This piece joins the robot arm's first joint to the lid that it stands on. Zero is the lid's top, on the arm's axis.

- Lid: four M8 x 45 bolts on a 170 mm circle, the first at 45°, through 12 mm of this piece; two 8 mm dowels at x = ±85, 7 mm high; an O-ring, 130 mm bore and 3 mm cord, keeps water out.
- Joint: a 136.9 mm spigot enters from above, and its end must rest at 59 mm. At 67 mm it has twelve radial M6 threads, the first at 15°, and a 5 mm pin toward +x, out to 72.5 mm radius. The joint's body begins at 77 mm. A 1.5 mm thick band, 150 mm outside, covers the screws.
- A side outlet for cables: 20 mm, at 43 mm height and 165°, under a cover with two M4 screws 32 mm apart.

Up to 330 N m tilts and twists it. 20 a year.

Nearly everything here is round and concentric, so I turn it from thick 6061 tube; at 20 a year a casting pattern gains little.

The spigot sits in a 137 mm mouth, 16 mm deep, whose floor at 59 mm sets the arm's height. Twelve countersunk screws share the tilt: 4 x 330 / (12 x 0.142) = 775 N on the worst. The twist adds 330 / (12 x 0.071) = 387 N across that, so 866 N in all; a stainless M6 shears at some 8 kN. A slot in the rim takes the pin. The rim is turned down to 147 mm so that the band lies flush.

Below, the wall is 11.5 mm thick and flares to a 196 mm flange. Pockets of 15 mm let the bolt heads down to 12 mm of metal. One dowel enters a reamed hole, the other a 10 mm radial slot, so the two can't fight over their spacing.

A step 2.4 mm deep squeezes the O-ring by 20%. But the four bolts pass through the lid outside that ring, and rain stands 4 mm deep in their pockets, so with the ring alone it would creep down them and under the lid. The flange outside the ring and the undersides of the bolt heads therefore get a film of neutral silicone sealant. The bolts are tightened while it is wet, so that metal still bears on metal, and the film is laid anew whenever the foot has been off. Flat spots are milled for the cover's threads, as a drill would wander on the curve.

CAD program (build123d, mm):

```python
"""Foot."""

import math
from collections import namedtuple
from build123d import *

class Sizes:
    """A set of named sizes."""

    def __init__(self, **sizes):
        self.__dict__.update(sizes)


SHOULDER_HEIGHT = 165
JOINT_GAP, BAND, EDGE, FIT = 2, 1.5, 0.5, 0.04  # gap between links, gap band, lead-in chamfer, play of a pin in its slot
WEB = 9
RING_WIDTH = 7
FLANGE_WEB = 9
BOARD = 1.6
WAVE_SPRING = 0.8
CODE_RING = 4
CODE_GAP = 0.5
TUBE_BEARING = 4
LINK_PIN = (5, 12)
SHIELD_LIP = WEB - RING_WIDTH
HUB_LIP = 1.5
ZERO_MARK = Sizes(d=2, deep=0.4, back=4, angle=90)  # a dimple on each side of a joint's gap; they line up where its encoder is set
Harness = namedtuple("Harness", "core pitch high long reach")
MAIN_HARNESS, WRIST_HARNESS = Harness(3.8, 7.2, 4.25, 8, 21), Harness(2, 5, 2.6, 6, 13.5)  # silicone 4 mm2 on XT60, ETFE 1 mm2 on XT30
LARGE = Sizes(
    name="Large", size=32, r=76, front=88, top=98, seam=66, slant=16, corner=14, bevel=0, lap=16, ring_screws=(12, 6, 20), rim=16,
    gear=138, gear_long=57, nose=113, nose_long=12, hub=86, hub_long=21, pitch=81, gear_screws=(12, 6, 55), gear_circle=125,
    out_screws=(8, 10, 25), out_circle=55, tube=(20, 1), tube_bearing=(25, 32, "6705"), seal=(26, 4), bore=25, shaft=35, flat=0.8, bearing=47, bearing_name="6807",
    stator=(115, 70, 36), room=142, shield_circle=128, shield_screw=(5, 16), brake=(86, 22), spacers=(40, 15), cap_circle=126,
    cap_angles=(30, 90, 150, 210, 270, 330), in_branch=MAIN_HARNESS, in_shaft=MAIN_HARNESS, climb=(86, 56), pegs=[(-53.3, 10.9)],
    lead=4.5, lead_circle=100, lead_hole=24, play=0.12, watts=900, motor_nm=3.6, ratio=120, brake_nm=5, rated=280, peak=330, speed=120,
    grams=Sizes(outer=1050, inner=720, spline=950, flex=150, wave=290, stator=1150, rotor=480, brake=480, disc=70))
MEDIUM = Sizes(
    name="Medium", size=25, r=60, front=74, top=84, seam=50, slant=15, corner=20, bevel=0, lap=14, ring_screws=(16, 5, 16), rim=13,
    gear=107, gear_long=46, nose=86, nose_long=10, hub=66, hub_long=17, pitch=63, gear_screws=(10, 5, 45), gear_circle=96,
    out_screws=(8, 8, 20), out_circle=42, tube=(17, 1), tube_bearing=(20, 27, "6704"), seal=(23, 3), bore=19.5, shaft=25, flat=0.8, bearing=37, bearing_name="6805",
    stator=(85, 50, 28), room=110, shield_circle=97, shield_screw=(4, 16), brake=(66, 17), spacers=(35, 12), cap_circle=96,
    cap_angles=(90, 210, 330), in_branch=MAIN_HARNESS, in_shaft=WRIST_HARNESS, climb=(69, 44), pegs=[],
    lead=4, lead_circle=78, lead_hole=19, play=0.08, watts=600, motor_nm=1.6, ratio=120, brake_nm=2.5, rated=130, peak=150, speed=180,
    grams=Sizes(outer=490, inner=330, spline=450, flex=90, wave=140, stator=520, rotor=200, brake=240, disc=35))
SMALL = Sizes(
    name="Small", size=17, r=46, front=62, top=74, seam=39, slant=18, corner=9, bevel=8, lap=12, ring_screws=(6, 4, 14), rim=11,
    gear=79, gear_long=37, nose=63, nose_long=9, hub=48, hub_long=14, pitch=43, gear_screws=(8, 4, 35), gear_circle=71,
    out_screws=(6, 5, 16), out_circle=32, tube=(15, 1), tube_bearing=(17, 23, "6703"), seal=(21, 3), bore=16, shaft=20, flat=0.5, bearing=32, bearing_name="6804",
    stator=(60, 36, 22), room=82, shield_circle=71, shield_screw=(3, 16), brake=(50, 17), spacers=(35, 6), cap_circle=65,
    cap_angles=(90, 210, 330), in_branch=WRIST_HARNESS, in_shaft=WRIST_HARNESS, climb=(51, 29), pegs=[],
    lead=4, lead_circle=58, lead_hole=13, play=0.06, watts=160, motor_nm=0.5, ratio=100, brake_nm=0.6, rated=31, peak=55, speed=180,
    grams=Sizes(outer=220, inner=150, spline=210, flex=40, wave=60, stator=220, rotor=70, brake=140, disc=20))
for j in (LARGE, MEDIUM, SMALL):
    j.spigot, j.neck = j.gear - 1, 2 * j.r - 2  # diameters of a link's mouth, inside and outside
    j.seat = j.neck - 2 * BAND
    j.z_out = 5 - j.front
    j.z_web = j.z_out + j.gear_long
    j.z_stator = j.z_web + WEB
    j.z_front_bearing = j.z_stator - RING_WIDTH + WAVE_SPRING
    j.z_shield = j.z_stator + j.stator[2] + 1
    j.z_rear_bearing = j.z_shield + SHIELD_LIP
    j.z_brake = j.z_shield + WEB
    j.z_reader = j.z_brake + j.brake[1]
    j.z_board = j.z_brake + j.spacers[0]
    j.z_post = j.z_board + BOARD + j.spacers[1]
    j.z_mouth = -j.front - JOINT_GAP
    j.pilot, j.shaft_end, j.rotor_seat = j.tube[0] + 8, j.shaft - 1, j.shaft + 3.5
    j.brake_circle, j.board_d = j.brake[0] - 7, j.room - 6
    j.z_motor_ring = j.z_reader + CODE_GAP
    j.z_output_ring = j.z_motor_ring + CODE_RING + CODE_GAP
    j.z_tube_bearing = j.z_output_ring + CODE_RING + CODE_GAP
    j.z_hub_end = j.z_tube_bearing + TUBE_BEARING + CODE_GAP
    j.z_tube, j.z_tube_end = j.z_out - FLANGE_WEB + 2, j.z_hub_end - HUB_LIP
FOOT_D, FOOT_PLATE, FOOT_CIRCLE = 196, 14, 170
FOOT_SEAL, FOOT_SEAL_SEAT = (130, 3), 2.4  # O-ring on the lid, squeezed by 20%; the bolts lie outside it, so flange and bolt heads are bedded in sealant
FOOT_OUTLET = Sizes(angle=165, face=98, width=46, z=(16, 56), hole=20, screws=16)  # the harness's side outlet, under its cover
FOOT_PIN = (8, 16)
FOOT_PIN_DEEP = 9
FOOT_SLOT = 10
OUTLET_SPOT = Sizes(d=6, face=74, stock=3, thread=7.5)  # spot faces for the cover's two threads, so far from the axis
FOOT_HEIGHT = SHOULDER_HEIGHT + LARGE.z_mouth
X, Y, Z = Vector(1, 0, 0), Vector(0, 1, 0), Vector(0, 0, 1)
PITCH = {2: 0.4, 3: 0.5, 4: 0.7, 5: 0.8, 6: 1, 8: 1.25, 10: 1.5, 12: 1.75}
CLEAR = {3: 3.4, 4: 4.5, 5: 5.5, 6: 6.6, 8: 9, 10: 11}
SUNK, SUNK_BELOW = 2.24, 0.4  # ISO 10642: head over thread; how far it sits below a round face
Hole = namedtuple("Hole", "at along d depth kind thread sink", defaults=("plain", 0, 0))


def polar(r, angle, z=0):
    return Vector(r * math.cos(math.radians(angle)), r * math.sin(math.radians(angle)), z)


def circle(d, count, z=0, start=None):
    """Evenly spaced points, half a step off the x axis unless told otherwise."""
    return [polar(d / 2, (180 / count if start is None else start) + 360 * k / count, z) for k in range(count)]


def frame(origin=(0, 0, 0), z=Z, x=None):
    z = Vector(z).normalized()
    return Plane(origin=origin, z_dir=z, x_dir=x if x is not None else (Y if abs(z.X) > 0.9 else X).cross(z).cross(z) * -1).location


def point(place, *xyz):
    return (place * Location(Vector(*xyz))).position


def way(place, direction):
    return point(place, Vector(direction)) - place.position


def plain(at, along, d, depth, kind="plain", sink=0):
    """kind: plain (through), blind, flat (a counterbore) or reamed."""
    return Hole(Vector(at), Vector(along), d, depth, kind, 0, sink)


def tapped(at, along, m, depth, through=False):
    return Hole(Vector(at), Vector(along), m, depth if through else depth + 3 * PITCH[m], "tapped through" if through else "tapped", depth, 0)


def drill(holes):
    """Cuts the holes from the part in hand."""
    tools = []
    for h in holes:
        r, tip = h.d / 2, math.tan(math.radians(31))
        mouth = [(0, -2), (h.sink / 2 + 2, -2), (r, h.sink / 2 - r)] if h.sink else [(0, -0.2), (r, -0.2)]
        if h.kind == "tapped":
            core = r - PITCH[h.d] / 2
            end = [(r, h.thread), (core, h.thread), (core, h.depth), (0, h.depth + core * tip)]
        elif h.kind == "reamed":
            end = [(r, h.depth + 0.4), (r - 0.1, h.depth + 0.4), (r - 0.1, h.depth + 1), (0, h.depth + 1 + (r - 0.1) * tip)]
        else:
            end = [(r, h.depth), (0, h.depth + r * tip * (h.kind == "blind"))]
        tools.append(frame(h.at, h.along) * Solid.revolve(profile([*mouth, *end]), 360, Axis.Z))
    add(tools, mode=Mode.SUBTRACT)


def profile(points):
    """A face in the XZ plane from (radius, z) points."""
    return Face(Wire.make_polygon([(r, 0, z) for r, z in points]))


def steps(start, *lengths):
    """(diameter, z) points of a stepped contour from (diameter, end) pairs."""
    points = []
    for d, end in lengths:
        points += [(d, start), (d, end)]
        start = end
    return points


def contour(outside, inside=None, edge=EDGE):
    """The half section of a round piece, with its square outside corners chamfered."""
    inside = inside or [(0, outside[0][1]), (0, outside[-1][1])]
    loop = [Vector(d / 2, z) for d, z in [*outside, *inside[::-1]]]
    loop = [p for p, q in zip(loop, loop[1:] + loop[:1]) if (p - q).length > 1e-6]
    out = []
    for a, b, c in zip(loop[-1:] + loop, loop, loop[1:] + loop[:1]):
        u, v = b - a, c - b
        if edge and b.X > 0 and u.normalized().cross(v.normalized()).Z > 0.999 and min(u.length, v.length) > 1.9 * edge:
            out += [b - u.normalized() * edge, b + v.normalized() * edge]
        else:
            out.append(b)
    return [(round(p.X, 4), round(p.Y, 4)) for p in out]


def done(builder, holes=(), section=None):
    """The finished solid, with the hole table and half section that its programs are written from."""
    part = builder.part
    part.holes, part.section = list(holes), section
    return part


def rod(at, along, d, length, mode=Mode.ADD):
    add(Solid.make_cylinder(d / 2, length, Plane(frame(at, along))), mode=mode)


def mouth_holes(j, place):
    """The ring of countersunk screws under a gap band. place: the mouth's face, z pointing out of it."""
    count, m, _ = j.ring_screws
    spots = circle(j.seat, count, -j.lap / 2)
    return [plain(point(place, p), way(place, Vector(-p.X, -p.Y).normalized()), CLEAR[m], (j.seat - j.spigot) / 2 + 1, sink=SUNK * m + 2 * SUNK_BELOW) for p in spots]


def zero_mark(place, r, z, turn=0):
    angle = ZERO_MARK.angle + turn
    return plain(point(place, polar(r, angle, z)), way(place, polar(-1, angle)), ZERO_MARK.d, ZERO_MARK.deep, "blind")


def mouth_mark(j, place):
    return zero_mark(place, j.neck / 2, -j.lap - ZERO_MARK.back)


def slot_depth(j):
    return (j.lap + LINK_PIN[0] + 1) / 2


def mouth_slot(j, place):
    """Cuts the slot for the spigot's pin into a mouth's lip, under the gap band"""
    width = LINK_PIN[0] + FIT
    add(place * Solid.make_box(j.r, width, slot_depth(j), Plane((0, -width / 2, -slot_depth(j)))), mode=Mode.SUBTRACT)


def with_mouth(j, z, outside, inside, holes):
    """A turned link that ends in a mouth at z."""
    place, section = Pos(0, 0, z), contour(outside, inside)
    holes = holes + mouth_holes(j, place) + [mouth_mark(j, place)]
    with BuildPart() as link:
        revolve(profile(section), Axis.Z)
        mouth_slot(j, place)
        drill(holes)
    return done(link, holes, section)


FOOT_BOLTS, FOOT_DOWELS = circle(FOOT_CIRCLE, 4), circle(FOOT_CIRCLE, 2, start=0)
OUTLET = Rot(0, 0, FOOT_OUTLET.angle)
OUTLET_Z = FOOT_HEIGHT - LARGE.lap - 16
OUTLET_SCREWS = [Vector(FOOT_OUTLET.face - 5, s * FOOT_OUTLET.screws, OUTLET_Z) for s in (-1, 1)]


def foot_outside():
    j, top = LARGE, FOOT_HEIGHT
    return [(FOOT_D, 0), (FOOT_D, FOOT_PLATE - 4), (FOOT_D - 8, FOOT_PLATE), (j.neck + 8, top - j.lap - 22), (j.neck, top - j.lap - 10), (j.neck, top - j.lap), *steps(top - j.lap, (j.seat, top))]


j, top = LARGE, FOOT_HEIGHT
skin, inward = j.neck / 2 + 6, way(OUTLET, -X)
holes = [plain(p + Z * 44, -Z, 15, 44 - FOOT_PLATE + 2, "flat") for p in FOOT_BOLTS] + [plain(p + Z * (FOOT_PLATE - 2), -Z, CLEAR[8], FOOT_PLATE - 2) for p in FOOT_BOLTS]
holes += [plain(FOOT_DOWELS[0], Z, FOOT_PIN[0], FOOT_PIN_DEEP, "reamed"), plain(point(OUTLET, skin + 1, 0, OUTLET_Z), inward, FOOT_OUTLET.hole, 21)]
holes += [tapped(point(OUTLET, OUTLET_SPOT.face, p.Y, p.Z), inward, 4, OUTLET_SPOT.thread) for p in OUTLET_SCREWS]
body = with_mouth(j, top, foot_outside(), steps(0, (FOOT_SEAL[0] + 2 * FOOT_SEAL[1], FOOT_SEAL_SEAT), (j.spigot - 10, top - j.lap), (j.spigot, top)), holes)
with BuildPart() as foot:
    add(body)
    with BuildSketch():
        with Locations(FOOT_DOWELS[1]):
            SlotOverall(FOOT_SLOT, FOOT_PIN[0] + FIT)
    extrude(amount=FOOT_PIN_DEEP, mode=Mode.SUBTRACT)
    for p in OUTLET_SCREWS:
        rod(point(OUTLET, OUTLET_SPOT.face, p.Y, p.Z), -inward, OUTLET_SPOT.d, OUTLET_SPOT.stock, Mode.SUBTRACT)

result = done(foot, body.holes, body.section)
```
